This link carries a welding robot's wrist and its two motors. Origin: centre of the root face; x forward, y to the right, z up.

- Root: a 77 mm spigot enters 3 mm; eight M5 on a 68 mm circle, from 22.5°; 4 mm dowel at z -34. The elbow's 156 mm roll tube, in which the link turns, ends 1 mm behind the root face.
- Zeroing pins pass through the link: 6 mm into the roll tube at y 0, z -66; 4 mm into the wrist from the +y side at x 418, z 8.5.
- Wrist: 128 mm wide, bends about a cross axis at x 372. Its supports have 60 mm pilots, flange faces at y ±72, and M4 on 71 mm circles: eight at +y, four at -y.
- Motors: 40 mm square, 95 long, lying across. Shafts at z 45: x 47 facing +y, x 131 facing -y.
- Belts outside them, under covers whose inner faces lie at y ±88, on 1 mm gaskets.
- A 36 mm conduit along x, held by a 56 mm rubber bush in the root; a 25 × 6 mm lead seal at x 103, y 49, z 1.
- Load at the wrist: 600 N, 44 N m bending, 100 N m roll.
- Spatter, fume. 400 a year.

The wrist has to bend between two supports while a conduit runs down the middle, so the link is a fork. Two beams stand 132 mm apart, 2 mm clear of the wrist on each side. A bridge at the root holds a closed box for the motors, and below it an open channel leaves the conduit 1 mm under a 4 mm floor.

Box, channel and belt rooms in one piece mean a casting. A356 keeps it light, and sand suits 400 a year. The mould parts in the plane of the two axes, and the cores form the hollows.

Each belt room opens outward, with a 7.5 mm floor and a milled rim at y ±87.2 that squeezes the gasket to 0.8 mm. Pilots and flange seats are milled in walls 6 mm thick.

The root sees 600 × 0.372 + 44 = 267 N m, which loads the worst M5 with 4 × 267 / (8 × 0.068) = 2.0 kN. Two of these screws lie behind the motor box, so 13 mm driver holes lead through it.

The model, in CadQuery:

```python
"""Forearm. Here x points backward, and the root face lies at x = -263; y and z are those of the brief."""

import math
import cadquery as cq

WRIST_X = -635
STOCK = 2.5
DRAFT = 1.5
PITCH = {3: 0.5, 4: 0.7, 5: 0.8, 6: 1, 8: 1.25, 10: 1.5, 12: 1.75, 16: 2}
TAP_DRILL = {3: 2.5, 4: 3.3, 5: 4.2, 6: 5, 8: 6.8, 10: 8.5, 12: 10.2}
CLEARANCE = {3: 3.4, 4: 4.5, 5: 5.5, 6: 6.6, 8: 9, 10: 11, 16: 18}
DRILL_POINT = 0.18  # length of a 140 degree point, in diameters
RUN_OUT = 2.5  # pitches by which the drill goes deeper than the tap
X, Y, Z = cq.Vector(1, 0, 0), cq.Vector(0, 1, 0), cq.Vector(0, 0, 1)


def point(up, level, u=0, v=0):
    """A point on a face square to an axis: u and v are y and z on an x face, x and z on a y face, x and y on a z face."""
    return cq.Vector(level, u, v) if up.x else cq.Vector(u, level, v) if up.y else cq.Vector(u, v, level)


def polar(radius, angle, u=0, v=0):
    return u + radius * math.cos(math.radians(angle)), v + radius * math.sin(math.radians(angle))


def bolt_circle(d, count, start=0, u=0, v=0):
    return [polar(d / 2, start + 360 * k / count, u, v) for k in range(count)]


def rounded(u0, u1, v0, v1, r=0):
    return [(u0, v0, r), (u1, v0, r), (u1, v1, r), (u0, v1, r)]


def moved(corners, du, dv):
    return [(u + du, v + dv, *r) for u, v, *r in corners]


def rise(length, angle=1):
    return abs(length) * math.tan(math.radians(angle))


def inset(corners, wall):
    """The outline that lies one wall inside a counter-clockwise one."""
    inner = []
    for before, (u, v, r), after in zip(corners[-1:] + corners[:-1], corners, corners[1:] + corners[:1]):
        a = cq.Vector(u - before[0], v - before[1]).normalized()
        b = cq.Vector(after[0] - u, after[1] - v).normalized()
        shift = Z.cross(a + b) * (wall / (1 + a.dot(b)))
        inner.append((u + shift.x, v + shift.y, max(r - math.copysign(1, a.cross(b).z) * wall, 0) if r else 0))
    return inner


def outline(up, level, corners):
    """A closed wire of straight sides through corners (u, v, radius)."""
    sketch = cq.Workplane("YZ" if up.x else "XZ" if up.y else "XY", origin=point(up, level).toTuple())
    tips = [cq.Vector(u, v) for u, v, _ in corners]
    for k, (tip, (_, _, r)) in enumerate(zip(tips, corners)):
        a, b = (tips[k - 1] - tip).normalized(), (tips[(k + 1) % len(tips)] - tip).normalized()
        half = a.getAngle(b) / 2
        start, end = tip + a * (r / math.tan(half)), tip + b * (r / math.tan(half))
        sketch = sketch.lineTo(start.x, start.y) if k else sketch.moveTo(start.x, start.y)
        if r:
            middle = tip + (a + b).normalized() * (r / math.sin(half) - r)
            sketch = sketch.threePointArc((middle.x, middle.y), (end.x, end.y))
    return sketch.close()


def pad(up, corners, start, end, draft=0):
    """Extrudes an outline from one level to another; with draft it narrows toward the end."""
    sketch = outline(up, start, corners)
    if draft:
        tip = outline(up, end, inset(corners, rise(end - start, draft)))
        return cq.Workplane(obj=cq.Solid.makeLoft([sketch.val(), tip.val()], True))
    return sketch.extrude(start - end if up.y else end - start)  # the normal of XZ is -y


def parted(up, corners, parting, ends, draft=1):
    """Extrudes an outline both ways from the parting of a mould or a core box, with draft toward each end."""
    first, second = [pad(up, corners, parting, end, draft) for end in ends]
    return first.union(second)


def gable(start, end, half):
    """The corners (x, v) between two faces across x, each of which rises by its draft to a ridge at the parting v = 0."""
    return [(start, -half, 0), (end, -half, 0), (end + rise(half), 0, 0), (end, half, 0), (start, half, 0), (start - rise(half), 0, 0)]


def turned(up, at, profile):
    """Revolves a profile of (diameter, level) corners."""
    across = Y if up.x else X
    plane = cq.Plane(at, across, across.cross(up))
    return cq.Workplane(plane).polyline([(d / 2, z) for d, z in profile]).close().revolve(360, (0, 0, 0), (0, 1, 0))


def boss(up, d, start, end, u=0, v=0, draft=0):
    tip = d - 2 * rise(end - start, draft)
    return turned(up, point(up, 0, u, v), [(0, start), (d, start), (tip, end), (0, end)])


def bore(up, level, d, depth, at=(0, 0), lead=0):
    """A flat bore, with a 45 degree lead-in."""
    mouth = [(d, -lead), (d + 2 * lead, 0)] if lead else [(d, 0)]
    return turned(up, point(up, level, *at), [(0, -depth), (d, -depth), *mouth, (0, 0)])


def holes(up, level, places, profile):
    return cq.Workplane("XY").newObject([turned(up, point(up, level, u, v), profile).val() for u, v in places])


def drilled(up, level, places, d, depth):
    """Through holes."""
    return holes(up, level, places, [(0, -depth - 0.5), (d, -depth - 0.5), (d, 1), (0, 1)])


def tapped(up, level, places, size, depth):
    """Blind tapped holes."""
    d, deep = TAP_DRILL[size], depth + RUN_OUT * PITCH[size]
    return holes(up, level, places, [(0, -deep - DRILL_POINT * d), (d, -deep), (d, -depth), (size, -depth), (size, 1), (0, 1)])


DOWEL_D = 4
DOWEL_PLAY = 0.1
ZERO_PIN_D = {"J1": 8, "J2": 8, "J3": 8, "J4": 6, "J5": 4}  # at 0 degrees a pin goes through a reamed hole in each link
J4_ZERO_AT = (0, -66)
BEAM = [(-688, -19, 10), (-648, -46, 25), (-612, -48, 60), (-510, -32, 200), (-269, -32, 28), (-271, 71, 8), (-440, 71, 300), (-648, 46, 25), (-688, 19, 10), (-688.5, 0, 100)]
BELT_ROOM = [(-671, -41, 34), (-510, -20, 150), (-283, -20, 16), (-283, 59, 8), (-440, 59, 200), (-671, 32, 34)]
BEAM_INNER = 66
BEAM_SEAT = 72
BELT_FLOOR = 73.5
COVER_INNER = 88
GASKET_T, GASKET_SQUEEZE = 1, 0.2
BEAM_FACE = COVER_INNER - GASKET_T + GASKET_SQUEEZE
ROOT_D, ROOT_X, ROOT_SCREW_X, ROOT_BORE = 154, -263, -274, 56
BRIDGE_FRONT, TUNNEL_TOP = -428, 19
GAP = [(-700, -BEAM_INNER, 0), (-555, -BEAM_INNER, 200), (BRIDGE_FRONT, -58, 8), (BRIDGE_FRONT, 44, 8), (-565, BEAM_INNER, 100), (-700, BEAM_INNER, 0)]
TUNNEL_FAR = 38
TUNNEL = [(-60, -90, 0), (67.5, -90, 0), (66, -27, 6), (TUNNEL_FAR + 0.7, -17, 8), (TUNNEL_FAR, TUNNEL_TOP, 10), (-58, TUNNEL_TOP, 14)]
COVER_SCREWS = [(-679, -17), (-682, 0), (-679, 17), (-580, 48), (-517, 55.5), (-445, 63.5), (-355, 65), (-277, 64), (-276, -4), (-355, -26), (-444, -26), (-516, -27), (-578, -36.5)]
ROOT_SCREWS = bolt_circle(68, 8, 22.5)
DRIVER_HOLES, DRIVER_HOLE_D = ROOT_SCREWS[1:3], 13  # for the two screws behind the motor box; plugged in both of its walls
SLEEVE_FRONT, SLEEVE_PILOT, ROOT_DOWEL = -266, 77, (0, -34)
BEAM_PLUGS, BEAM_PLUG_Z = [(-470, -74), (-470, 70)], -33
J5_AT = (WRIST_X, 0)
J5_ZERO_AT = (-46, 8.5)
J5_BODY_D = 60
J5_FLANGE_D = 80
J5_CASE_CIRCLE = 71
J5_CASE_SCREWS, TRUNNION_SCREWS = bolt_circle(J5_CASE_CIRCLE, 8, 22.5), bolt_circle(J5_CASE_CIRCLE, 4, 45)
BELT_PITCH, WRIST_MOTOR_Z = 3, 45  # HTD 3M
J5_BELT, J6_BELT = (246, 24, 30), (204, 16, 64)  # teeth of the belt, of its small and of its large pulley
MOTOR_PLATE_SLOTS = [(-12, -36), (12, -36)]
BELT_SLACK, BELT_TAKE_UP = 5.5, 1.5  # a motor slides so far toward the wrist for its belt to pass the flanges, and so far away from it


def pitch_radius(teeth):
    return teeth * BELT_PITCH / (2 * math.pi)


def belt_span(teeth, small, large):
    """The centre distance at which a stock belt is taut."""
    r1, r2, span = pitch_radius(small), pitch_radius(large), teeth
    for _ in range(8):
        a = math.asin((r2 - r1) / span)
        span = (teeth * BELT_PITCH - r1 * (math.pi - 2 * a) - r2 * (math.pi + 2 * a)) / (2 * math.cos(a))
    return span


J5_MOTOR_AT, J6_MOTOR_AT = [(WRIST_X + math.sqrt(belt_span(*b) ** 2 - WRIST_MOTOR_Z ** 2), WRIST_MOTOR_Z) for b in (J5_BELT, J6_BELT)]
WRIST_DRIVES = ((1, J5_MOTOR_AT), (-1, J6_MOTOR_AT))
MOTOR_WINDOW = rounded(-21 - BELT_SLACK, 21 + BELT_TAKE_UP, -21, 21, 5)
PLUG_WINDOW = rounded(-20, 20, -19, 13, 8)  # in the other beam, for fingers to reach the motor's plug
MOTOR_BOX_X, MOTOR_BOX_HALF, MOTOR_BOX_PRINT_D = (-421, -286), 22, 36
INLET_AT, INLET_Y, INLET_D, INLET_SCREWS, INLET_ROOM = (-366, 1), 49, 20, [(-18, 0), (18, 0)], rounded(-414, -341, -14, 58, 8)
LEAD_SEAL_D = 25
LEAD_SEAL_T = 6
LEAD_SEAL_SQUEEZE = 1
INLET_PLATE = rounded(-23, 23, -13, 13, 5)


def motor_box():
    return parted(Z, rounded(*MOTOR_BOX_X, -BEAM_INNER, BEAM_INNER, 2), WRIST_MOTOR_Z, (WRIST_MOTOR_Z - MOTOR_BOX_HALF, WRIST_MOTOR_Z + MOTOR_BOX_HALF))


def forearm_casting():
    """It is parted at z = 0."""
    tunnel = pad(X, TUNNEL, BRIDGE_FRONT - 12, ROOT_X).intersect(
        pad(Z, [(-500, -61, 0), (ROOT_SCREW_X - 0.5, -61, 21), (ROOT_SCREW_X - 0.5, 69, 29), (-500, 69, 0)], -100, 40, 1)
    )
    root = (  # it flares out to the roll tube
        cq.Workplane("XY")
        .moveTo(-350, 56)
        .lineTo(-352, 0)
        .lineTo(ROOT_X + 5, 0)
        .lineTo(ROOT_X + 5, ROOT_D / 2)
        .lineTo(-274, ROOT_D / 2)
        .threePointArc((-305, 62), (-350, 56))
        .close()
        .revolve(360, (0, 0, 0), (1, 0, 0))
        .intersect(pad(Y, gable(-400, ROOT_X + STOCK, ROOT_D / 2 + 1), -100, 100))
    )

    # the fork, rounded where the gap meets the top and the bottom of the beams
    casting = (
        pad(Y, BEAM, -BEAM_FACE - STOCK, BEAM_FACE + STOCK)
        .cut(parted(Z, GAP, 0, (-90, 90), -1))
        .edges(cq.selectors.BoxSelector((-700, -80, -100), (-400, 80, 100), boundingbox=True))
        .filter(lambda e: abs(e.tangentAt(0.5).z) < 0.95 and abs(e.positionAt(0.5).z) > 10)
        .fillet(4)
    )
    casting = casting.union(root).cut(tunnel)
    for x, y in BEAM_PLUGS:
        casting = casting.union(boss(Z, 17, -26, BEAM_PLUG_Z, x, y, draft=5))
    casting = casting.union(pad(Z, rounded(-300, -284, -85, -61, 3), -22, -40, draft=5))

    # the belt rooms, the motor box and its windows
    casting = casting.cut(motor_box())
    for side, at in WRIST_DRIVES:
        casting = casting.cut(pad(Y, BELT_ROOM, side * (BEAM_FACE + 5), side * BELT_FLOOR, 1))
        casting = casting.cut(boss(Y, MOTOR_BOX_PRINT_D, side * 60, side * (BEAM_FACE + 5), *at))
    return (
        casting
        .cut(pad(Y, moved(PLUG_WINDOW, *J5_MOTOR_AT), -BELT_FLOOR - 1, -60, DRAFT))
        .cut(pad(Y, INLET_ROOM, BELT_FLOOR + 1, INLET_Y + STOCK, DRAFT))
        .cut(boss(X, ROOT_BORE - 2 * STOCK, ROOT_X + 5, ROOT_SCREW_X - STOCK - 0.5))
    )


forearm = forearm_casting()

for side, motor in WRIST_DRIVES:
    up = Y * side
    motor_seat = moved(rounded(-23.5 - BELT_SLACK, 23.5 + BELT_TAKE_UP, -47, 22.5, 5), *motor)
    forearm = (
        forearm
        # cover face
        .cut(pad(Y, rounded(-712, -245, -75, 98, 26), side * BEAM_FACE, side * (BEAM_FACE + STOCK + 1)))
        # motor plate seat, window and screws
        .cut(pad(Y, motor_seat, side * BEAM_SEAT, side * BEAM_FACE))
        .cut(pad(Y, moved(MOTOR_WINDOW, *motor), side * (BEAM_INNER - 1), side * (BEAM_SEAT + 1)))
        .cut(tapped(up, side * BEAM_SEAT, moved(MOTOR_PLATE_SLOTS, *motor), 4, 9))
        # cover screws
        .cut(tapped(up, side * BEAM_FACE, COVER_SCREWS, 4, 11))
        # flange seat and J5 pilot
        .cut(bore(up, side * BEAM_FACE, J5_FLANGE_D + 1, BEAM_FACE - BEAM_SEAT, J5_AT))
        .cut(bore(up, side * BEAM_SEAT, J5_BODY_D, BEAM_SEAT - BEAM_INNER + 1, J5_AT, 0.5))
    )

forearm = (
    forearm
    # J5 reducer screws, trunnion screws and J5 zeroing pin hole
    .cut(drilled(Y, BEAM_SEAT, moved(J5_CASE_SCREWS, *J5_AT), 4, BEAM_SEAT - BEAM_INNER))
    .cut(drilled(Y * -1, -BEAM_SEAT, moved(TRUNNION_SCREWS, *J5_AT), 4, BEAM_SEAT - BEAM_INNER))
    .cut(drilled(Y, BEAM_FACE, moved([J5_ZERO_AT], *J5_AT), ZERO_PIN_D["J5"], BEAM_FACE - BEAM_INNER))
    # seat of the lead seal's plate, lead seal seat, lead inlet and lead seal screws
    .cut(pad(Y, moved(inset(INLET_PLATE, -0.5), *INLET_AT), INLET_Y, BELT_FLOOR + 1))
    .cut(bore(Y, INLET_Y, LEAD_SEAL_D - 0.5, LEAD_SEAL_T - LEAD_SEAL_SQUEEZE, INLET_AT))
    .cut(bore(Y, INLET_Y - LEAD_SEAL_T + LEAD_SEAL_SQUEEZE, INLET_D, 8, INLET_AT))
    .cut(drilled(Y, INLET_Y, moved(INLET_SCREWS, *INLET_AT), 4, INLET_Y - TUNNEL_FAR))
    # root face, sleeve seat and cable way
    .cut(turned(X, point(X, ROOT_X), [(40, 0), (ROOT_D + 6, 0), (ROOT_D + 6, STOCK + 3), (40, STOCK + 3)]))
    .cut(bore(X, ROOT_X, SLEEVE_PILOT, ROOT_X - SLEEVE_FRONT, lead=0.5))
    .cut(bore(X, SLEEVE_FRONT, ROOT_BORE, 12.5, lead=0.5))
    # back face for the screws
    .cut(boss(X, 79, ROOT_SCREW_X - 4, ROOT_SCREW_X))
    # root screws, dowel hole, J4 zeroing pin hole and driver holes
    .cut(drilled(X, SLEEVE_FRONT, ROOT_SCREWS, CLEARANCE[5], SLEEVE_FRONT - ROOT_SCREW_X))
    .cut(drilled(X, SLEEVE_FRONT, [ROOT_DOWEL], DOWEL_D + DOWEL_PLAY, SLEEVE_FRONT - ROOT_SCREW_X))
    .cut(drilled(X, ROOT_X, [J4_ZERO_AT], ZERO_PIN_D["J4"], ROOT_X - ROOT_SCREW_X + STOCK))
    .cut(drilled(X * -1, BRIDGE_FRONT, DRIVER_HOLES, DRIVER_HOLE_D, ROOT_SCREW_X - 4 - BRIDGE_FRONT))
    # hose clamp holes
    .cut(tapped(Z * -1, BEAM_PLUG_Z, BEAM_PLUGS, 5, 7))
)

result = forearm
```
